Each track of the robot is driven by a pair of equal toothed wheels, one each side of a gear case. Design one wheel. At 60 robots a year we need 240.

Distances run outward from the belt's middle.
- Belt: HTD 14M, 34 teeth round the wheel, cords 1.4 mm outside its tooth tips. The inner teeth run from 13.5 to 42.5 mm; between the two rows is a plain channel, by which the wheels must guide the belt.
- Gear case: an arm to 10 mm passes outward between the wheels. Within 60 mm of the axis the case reaches 29 mm at its screw heads, and a 42 mm boss reaches 28 mm. The boss has a 27.5 mm opening, at least 1.3 mm deep, round the axle.
- Axle: 15 mm, ending at 41 mm, with two opposite 5 mm keys, 12 mm long and 2 mm proud. The wheel seats on a shim at 27 mm, and a 32 mm washer clamps it at 42 mm.

Load: 17 N m and up to 760 N, in mud and wet.

The wheel has to wrap round the gear case and still carry a full row of teeth. I turn it from 6061-T6 and mill the 34 grooves; at 240 a year that needs no casting pattern, and the bore and teeth stay true.

The outside is 148.7 mm, which is the pitch diameter less 1.4 mm a side. The teeth run from 13 to 42 mm. Inside them a plain flange, 2 mm thick, runs in the belt's channel and guides it, 1 mm clear of the case's arm.

A hollow of 126 mm diameter goes in to 33 mm and clears the screw heads by 4 mm. It leaves 5 mm of rim under the grooves. A dish from outside leaves a 5 mm web.

The 40 mm hub starts at 29 mm, 1 mm off the boss. A 26 mm nose reaches on to the shim at 27 mm and nearly fills the boss's opening, so mud has a narrow way in.

Two keys share the torque: 17,000 / 7.5 / (2 x 12 x 2) = 47 MPa on the aluminium.

CAD program (FreeCAD, mm):

```python
"""Drive wheel. Two keys share its torque."""

import math
import FreeCAD as App
import Part
from FreeCAD import Vector

EDGE = 0.5  # lead-in chamfers
BELT_PITCH = 14
BELT_LAND, BELT_TOOTH_H, BELT_TOOTH_R = 1.4, 6, 4.6  # land: each side of the cords
BIG_TEETH = 34
GROOVE_R, TIP_R = 4.9, 1.5
WHEEL_IN, WHEEL_FLANGE, WHEEL_OUT = 11, 13, 42
WHEEL_HOLLOW_D, WHEEL_WEB, WHEEL_DISH, DISH_R = 126, 33, 38, 3
DRIVE_DISH_D = 112
DRIVE_HUB_D = 40
DRIVE_HUB_IN = 29
DRIVE_NOSE = (26, 27)  # the hub reaches into the gear case's lip: diameter, end
AXLE_D = 15
WHEEL_KEY = (5, 12, 3, 2.3)
AXIS = Vector(0, 0, 1)


def turned(edges):
    """A turned piece, from the edges of its half section."""
    return Part.Face(Part.Wire(edges)).revolve(Vector(0, 0, 0), AXIS, 360)


def wheel_radius(teeth):
    return round(teeth * BELT_PITCH / math.tau - BELT_LAND, 2)


def polar(radius, angle):
    return Vector(radius * math.cos(angle), radius * math.sin(angle), WHEEL_FLANGE)


def groove(outside):
    """One belt groove on the x axis, with its rounded tips, up to the wheel's outside."""
    centre_r = outside - BELT_TOOTH_H + BELT_TOOTH_R
    tip_r = outside - TIP_R
    reach = GROOVE_R + TIP_R
    angle = math.acos((centre_r**2 + tip_r**2 - reach**2) / (2 * centre_r * tip_r))
    centre = polar(centre_r, 0)

    def tip(a):
        """The outer end, middle and inner end of a tip's arc."""
        middle = polar(tip_r, a)
        outward = Vector(math.cos(a), math.sin(a), 0)
        inward = (centre - middle) * (1 / reach)
        between = (outward + inward).normalize()
        return polar(outside, a), middle + between * TIP_R, middle + inward * TIP_R

    low, high = tip(-angle), tip(angle)
    edges = [
        Part.Arc(*low).toShape(),
        Part.Arc(low[2], polar(centre_r - GROOVE_R, 0), high[2]).toShape(),
        Part.Arc(high[2], high[1], high[0]).toShape(),
        Part.Arc(high[0], polar(outside, 0), low[0]).toShape(),
    ]
    return Part.Face(Part.Wire(edges)).extrude(Vector(0, 0, WHEEL_OUT - WHEEL_FLANGE))


def toothed(teeth):
    """A flanged half wheel for an HTD 14M belt, before it is bored."""
    outside = wheel_radius(teeth)
    blank = Part.makeCylinder(outside, WHEEL_OUT - WHEEL_IN, Vector(0, 0, WHEEL_IN))
    gap = groove(outside)
    return blank.cut([gap.rotated(Vector(0, 0, 0), AXIS, i * 360 / teeth) for i in range(teeth)])


def hollow(hub_d, hub_in):
    """The hollow on the inner face of a large wheel."""
    corners = [(0, WHEEL_IN), (WHEEL_HOLLOW_D / 2, WHEEL_IN), (WHEEL_HOLLOW_D / 2, WHEEL_WEB),
               (hub_d / 2, WHEEL_WEB), (hub_d / 2, hub_in), (0, hub_in), (0, WHEEL_IN)]
    return turned(Part.makePolygon([Vector(x, 0, z) for x, z in corners]).Edges)


def dish(outer_d, hub_d):
    """The dish on the outer face of a large wheel, with round corners."""
    inner, outer, top = hub_d / 2, outer_d / 2, WHEEL_OUT + 1
    bend = DISH_R * (1 - math.sqrt(0.5))
    a = Vector(inner, 0, top)
    b = Vector(inner, 0, WHEEL_DISH + DISH_R)
    c = Vector(inner + DISH_R, 0, WHEEL_DISH)
    d = Vector(outer - DISH_R, 0, WHEEL_DISH)
    e = Vector(outer, 0, WHEEL_DISH + DISH_R)
    f = Vector(outer, 0, top)
    return turned([
        Part.LineSegment(a, b).toShape(),
        Part.Arc(b, Vector(inner + bend, 0, WHEEL_DISH + bend), c).toShape(),
        Part.LineSegment(c, d).toShape(),
        Part.Arc(d, Vector(outer - bend, 0, WHEEL_DISH + bend), e).toShape(),
        Part.LineSegment(e, f).toShape(),
        Part.LineSegment(f, a).toShape(),
    ])


def hub_keyway(d, key):
    """A bore with two opposite keyways."""
    half = d / 2 + key[3]
    bore = Part.makeCylinder(d / 2, WHEEL_OUT)
    return bore.fuse(Part.makeBox(2 * half, key[0], WHEEL_OUT, Vector(-half, -key[0] / 2, 0)))


r, (nose, end) = AXLE_D / 2, DRIVE_NOSE
wheel = toothed(BIG_TEETH)
wheel = wheel.cut(dish(DRIVE_DISH_D, DRIVE_HUB_D))
wheel = wheel.cut(hollow(DRIVE_HUB_D, DRIVE_HUB_IN))
wheel = wheel.fuse(Part.makeCylinder(nose / 2, DRIVE_HUB_IN - end, Vector(0, 0, end)))
wheel = wheel.cut(Part.makeCone(r + EDGE, r, EDGE, Vector(0, 0, end)))
wheel = wheel.cut(hub_keyway(AXLE_D, WHEEL_KEY))

result = wheel
Part.show(result)
```
